- Central body of a hand-held gear puller; 30,000 a year.
- Datum: the screw's axis, at the body's mid-height.
- An M14 × 2 forcing screw runs through on the axis and needs at least 12 mm of full thread. Its 24 mm flange seats on the top face.
- Three jaws hang 120° apart. Each hangs from two flat links, whose inner faces are 9 mm apart, on a pivot 25.5 mm from the axis at mid-height. The pivot's shank is 6.7 mm, and the links' ends have a 7.5 mm radius.
- The tool must also work with two jaws exactly opposite each other.
- Under load each jaw rests against the body 33.5 mm from the axis, near mid-height, and pushes inward with about 5 kN.
- Worst load: 17.8 kN along the axis, shared by two jaws, each pulling on the body at its pivot.
- Damp, oily workshops.

Two opposed jaws set the strength: 8.9 kN each, on pivots 12.5 mm outside a hub 26 mm across. A lug 8 mm thick at the seam and 15.5 mm tall then sees about 400 MPa at its root. Ordinary ductile iron, which yields near 300 MPa, would bend, so I drop forge 42CrMo4 and harden it.

Three lugs stand 120° apart. A fourth, opposite one of them, takes the second jaw in two-jaw work.

The forging parts at mid-height with 5° of draft each way. Drafted sides would tilt the links, so 13 mm pads on each lug are milled to 9 mm over both faces, and the 7 mm holes are drilled through them. R2 fillets ease the lugs into the hub.

The 15.5 mm height, less a countersink 1.6 mm deep at each end, leaves 12.3 mm of full thread. Black oxide adds no thickness, so the thread needs no allowance, but it must be kept oiled.

CAD program (FreeCAD, mm):

```python
"""Yoke."""

import FreeCAD as App
import Part
from FreeCAD import Vector
from math import asin, cos, pi, radians, sin, tan

THREAD_D = 14
YOKE_H, HUB_D, YOKE_DRAFT = 15.5, 26, 5
LUG_T, LUG_L, LUG_END_R, LUG_ROOT_R = 8, 33.5, 4, 2
LEG_ANGLES = (180, 300, 60)
LUG_ANGLES = (*LEG_ANGLES, 120)  # the fourth lug takes one of two opposed jaws
PIVOT_R, PAD_D = 25.5, 13
MOUTH_D = 15  # countersinks of the tapped bore
EDGE_R = 0.8  # forged edges of yoke and jaws
HOLE_D = 7
LINK_GAP = 9  # across the yoke's pads and the jaw's bosses

ORIGIN = Vector(0, 0, 0)
Z_AXIS = Vector(0, 0, 1)


def make_plan(z):
    """Outline of hub and lugs at height z, drawn in by the draft."""
    inset = z * tan(radians(YOKE_DRAFT))
    hub_r = HUB_D / 2 - inset
    lug_y = LUG_T / 2 - inset
    lug_length = LUG_L + LUG_END_R

    # the root radii keep their centres at every height
    root_r = LUG_ROOT_R + inset
    root_y = LUG_T / 2 + LUG_ROOT_R
    root_angle = asin(root_y / (HUB_D / 2 + LUG_ROOT_R))
    root_x = root_y / tan(root_angle)
    mid_angle = 1.25 * pi + root_angle / 2

    left = [
        Vector(hub_r * cos(root_angle), hub_r * sin(root_angle), z),
        Vector(root_x + root_r * cos(mid_angle), root_y + root_r * sin(mid_angle), z),
        Vector(root_x, lug_y, z),
        Vector(lug_length, lug_y, z),
    ]
    right = [Vector(p.x, -p.y, p.z) for p in left]
    lug = right + left[::-1]

    edges = []
    angles = sorted(LUG_ANGLES)
    for angle, next_angle in zip(angles, angles[1:] + [angles[0] + 360]):
        turn = App.Rotation(Z_AXIS, angle)
        p = [turn.multVec(point) for point in lug]
        hub_mid = App.Rotation(Z_AXIS, (angle + next_angle) / 2).multVec(Vector(hub_r, 0, z))
        hub_end = App.Rotation(Z_AXIS, next_angle).multVec(lug[0])
        edges += [
            Part.Arc(p[0], p[1], p[2]).toShape(),
            Part.LineSegment(p[2], p[3]).toShape(),
            Part.LineSegment(p[3], p[4]).toShape(),
            Part.LineSegment(p[4], p[5]).toShape(),
            Part.Arc(p[5], p[6], p[7]).toShape(),
            Part.Arc(p[7], hub_mid, hub_end).toShape(),
        ]
    return Part.Wire(edges)


def make_yoke_body():
    """Hub and four lugs, with draft both ways from the seam."""
    top = YOKE_H / 2
    envelope = Part.makeCone(LUG_L, LUG_L - top * tan(radians(YOKE_DRAFT)), top)
    rim = [e for e in envelope.Edges if e.BoundBox.ZMin > top - 0.01]
    envelope = envelope.makeFillet(LUG_END_R, rim)

    half = Part.makeLoft([make_plan(0), make_plan(top)], True, True)
    half = half.common(envelope).removeSplitter()
    top_edges = [
        e
        for e in half.Edges
        if e.BoundBox.ZMin > top - 0.01 and e.CenterOfMass.Length < PIVOT_R
    ]
    half = half.makeFillet(EDGE_R, top_edges)
    return half.fuse(half.mirror(ORIGIN, Z_AXIS)).removeSplitter()


yoke = make_yoke_body()

lug_side = Vector(PIVOT_R, -LINK_GAP / 2, 0)
pad = Part.makeCylinder(PAD_D / 2, LINK_GAP, lug_side, Vector(0, 1, 0))
hole = Part.makeCylinder(HOLE_D / 2, LINK_GAP, lug_side, Vector(0, 1, 0))
for angle in LUG_ANGLES:
    yoke = yoke.fuse(pad.rotated(ORIGIN, Z_AXIS, angle))
    yoke = yoke.cut(hole.rotated(ORIGIN, Z_AXIS, angle))

# tapped right through
yoke = yoke.cut(Part.makeCylinder(THREAD_D / 2, YOKE_H, Vector(0, 0, -YOKE_H / 2)))
for end in (1, -1):
    mouth = Part.makeCone(
        MOUTH_D / 2, 0, MOUTH_D / 2, Vector(0, 0, end * YOKE_H / 2), Vector(0, 0, -end)
    )
    yoke = yoke.cut(mouth)

result = yoke.removeSplitter()
Part.show(result)
```
